This part ends an equipment rack and guides it in a hull tube of 198 mm bore, which slides over it at assembly. It carries about 60 N.

Datum: tube axis, x sideways, y up.

- Rails, 12 mm square, M5 in their ends: four of (±58, 0), (±44.1, 66), (±40, -66).
- Two 11 mm tubes pass at (±74, 0).
- Plug panel, M3 at (±67, 50): 16 mm nuts at x ±53 and 26 mm nuts at x ±19 stand through at y 50.
- Leak probe: M3 at (±17, -80), a 16 mm tongue reaching down to the bilge. Switch: M3 at (±17, 80).
- As the tube slides on, sonar fixings pass on both sides, 10° below horizontal: 24 mm wide, in to r 85. A 3 mm lead runs behind each at r 75.
- The disc at the rack's other end, 430 mm away, is held to the hull by four M4 socket screws at r 91, on the diagonals. Their heads face this disc.

One pattern serves both racks. Dry, 40 a year.

Acetal slides along an anodised bore without scoring it, and 6 mm sheet can be laser-cut. The small holes are then drilled and tapped in a jig. At 197 mm across, the disc has 0.5 mm of play all round.

A 124 × 43 mm window passes leads and the panel's small nuts. The large nuts need more height, so a 68 × 30 mm opening is added round them. A second window, 104 × 36 mm, opens the lower half.

Each side has a notch 27 mm wide, which clears the sonar fixings by 1.5 mm a side and ends at r 83.5. Further in, a narrower bay reaches r 70 for the lead. It is 17.5 mm wide and set towards the keel, because the hole for the 11 mm tube lies just above; about 3 mm of material stays between them.

A 22 mm notch at the bottom lets bilge water reach the probe. All six rail holes are in every disc, so either rack takes it. Four 4.5 mm holes at r 91 let a long 3 mm key through to the other disc's screws.

CAD program (CadQuery, mm):

```python
"""Rack disc. The arrays' nuts and leads pass through its notches as the tube slides on."""

import math
import cadquery as cq


def sin(degrees):
    return math.sin(math.radians(degrees))


def cos(degrees):
    return math.cos(math.radians(degrees))


def polar(r, angle):
    return r * cos(angle), r * sin(angle)


def circle_of(r, count, start=0):
    return [polar(r, start + 360 * k / count) for k in range(count)]


TUBE_R = 99
ROD_X = 74
RODS = [(-ROD_X, 0), (ROD_X, 0)]
ROD_TUBE_D = 11
ARRAY_DIP = 10  # below the horizontal
ARRAY_FOOT = 85
DISC_R = TUBE_R - 0.5
DISC = 6
DISC_SCREWS = circle_of(91, 4, 45)
RAIL = 12
DECK_RAIL_X = 58
RAIL_Y = 66
TRUSS = 1.9
UPPER_RAIL_X = DECK_RAIL_X - RAIL - TRUSS
DECK_RAILS, UPPER_RAILS, KEEL_RAILS = ([(-x, y), (x, y)] for x, y in ((DECK_RAIL_X, 0), (UPPER_RAIL_X, RAIL_Y), (40, -RAIL_Y)))
WINDOW_Y, WINDOW_SIZE, WINDOW_CORNER = 37.5, (124, 43), 6
NUT_WAY, LEAD_WAY, LEAD_WAY_R = 27, 17.5, 70  # widths of the notch for an array's nuts and of the bay under it for its lead, and the bay's floor
PANEL_Y = 50
PANEL_SCREWS = [(-67, 0), (67, 0)]
PANEL_BULGE_R = 15
FEED, TRUNK = (12, 16, 13, 14, 4), (20, 26, 16, 12, 5)  # circular sockets: thread, flange and nut across, length outside and inside, height of the nut
PANEL_SOCKETS = [(-53, FEED), (-19, TRUNK), (19, TRUNK), (53, FEED)]
SWITCH_Y = 80
PROBE_HOLES = [(-17, 0), (17, 0)]
TONGUE_TIP = 17
LIMBER_WIDTH, LIMBER_TOP = 22, 4  # the notch behind a probe
CLEARANCE = {3: 3.4, 4: 4.5, 5: 5.5, 6: 6.6, 8: 9}

PROBE_Y = TONGUE_TIP + 2 - TUBE_R
PROBE_SCREWS, SWITCH_SCREWS = ([(x, y) for x, _ in PROBE_HOLES] for y in (PROBE_Y, SWITCH_Y))


def rounded_block(x, y, width, height, corner):
    """A block as thick as the disc, centred on (x, y), with rounded upright edges."""
    return (
        cq.Workplane("XY")
        .box(width, height, DISC, centered=(True, True, False))
        .edges("|Z")
        .fillet(corner)
        .translate((x, y, 0))
    )


def root_disc():
    return (
        cq.Workplane("XY")
        .circle(DISC_R)
        .extrude(DISC)
        .cut(rounded_block(0, WINDOW_Y, *WINDOW_SIZE, WINDOW_CORNER))
        .cut(rounded_block(0, -36, 104, 36, 12))
    )


starboard_ways = (
    rounded_block(DISC_R, 0, 2 * (DISC_R - ARRAY_FOOT + 1.5), NUT_WAY, 4)
    .union(rounded_block(DISC_R, (LEAD_WAY - NUT_WAY) / 2, 2 * (DISC_R - LEAD_WAY_R), LEAD_WAY, 4))
    .rotate((0, 0, 0), (0, 0, 1), -ARRAY_DIP)
)

DISC_HOLES = [(RODS, ROD_TUBE_D + 0.4), (DECK_RAILS + UPPER_RAILS + KEEL_RAILS, CLEARANCE[5]), (DISC_SCREWS, CLEARANCE[4])]
DISC_THREADS = PROBE_SCREWS + SWITCH_SCREWS + [(x, PANEL_Y) for x, _ in PANEL_SCREWS]

disc = (
    root_disc()
    .cut(starboard_ways)
    .cut(starboard_ways.mirror("YZ"))
    .cut(rounded_block(0, PANEL_Y, 2 * (PANEL_SOCKETS[2][0] + PANEL_BULGE_R), 2 * PANEL_BULGE_R, 10))
    .cut(rounded_block(0, PROBE_Y + LIMBER_TOP - DISC_R / 4, LIMBER_WIDTH, DISC_R / 2, 3))
)
for places, d in [*DISC_HOLES, (DISC_THREADS, 3)]:
    disc = disc.faces(">Z").workplane(origin=(0, 0, DISC)).pushPoints(places).hole(d)

result = disc
```
